To tension a toothed belt in a robot's forearm, an M4 screw pushes the end of a sliding motor plate away from the driven pulley, and this piece is what that screw is threaded into. It stands on a milled pad, 15 mm along the belt and 36 mm across, with two M4 threads 20 mm apart across the belt; measured from the pad, the screw's axis lies 13.2 mm up, midway between the threads, and the belt's two runs pass about 25 mm to either side, from 26 mm up. The push is about 300 N, the setting must hold under vibration, and with two per robot we need 400 a year.

This is a small loaded nut with a foot, and flat bar already has the shape. I saw 32 mm lengths from 12.7 x 19.05 mm mild steel bar, then drill and tap them; no face needs milling.

The 12.7 mm side lies along the tension screw and gives its M4 thread three diameters of length, so it stands repeated adjustment. An M4 lock nut on the screw, tightened against the block's face on the driven pulley's side, holds the setting under vibration. The bar stands 19 mm high, which leaves about 6 mm of steel above the screw's axis. With 4 mm screw heads on top it reaches 23 mm, still below the belt's level.

The push tries to tip the block: 300 N × 13.2 mm is 4 N m. Over half the foot, 6.35 mm, the two M4 holding screws share about 620 N, little for their size. Their holes run straight down at ±10 mm and miss the tension thread by more than 5 mm. Zinc plating keeps off rust.

The part in CadQuery (millimetres):

```python
"""Tension block. The pad is z = 0; x runs along the belt from the motor shaft's axis towards the driven pulley, and the holding screws stand at x = 66."""

import cadquery as cq

CLEAR = {3: 3.4, 4: 4.5, 5: 5.5, 6: 6.6, 8: 9, 10: 11, 12: 13.5, 16: 18}

WRIST_MOTOR_T, SLIDE_T, BLOCK_SEAT = 74, 6.35, 64
BLOCK_SCREWS = [(66, -10), (66, 10)]
BLOCK_X, BLOCK_W, BLOCK_L, BLOCK_H = BLOCK_SCREWS[0][0], 12.7, 32, 19.05
TENSION_Z = WRIST_MOTOR_T + SLIDE_T / 2 - BLOCK_SEAT

piece = (
    cq.Workplane("XY")
    .center(BLOCK_X, 0)
    .rect(BLOCK_W, BLOCK_L)
    .extrude(BLOCK_H)
)

# screw holes
piece = (
    piece.faces(">Z")
    .workplane(origin=(0, 0, 0))
    .pushPoints(BLOCK_SCREWS)
    .hole(CLEAR[4])
)

# tension thread
piece = piece.faces(">X").workplane(origin=(0, 0, TENSION_Z)).hole(4)

result = piece
```
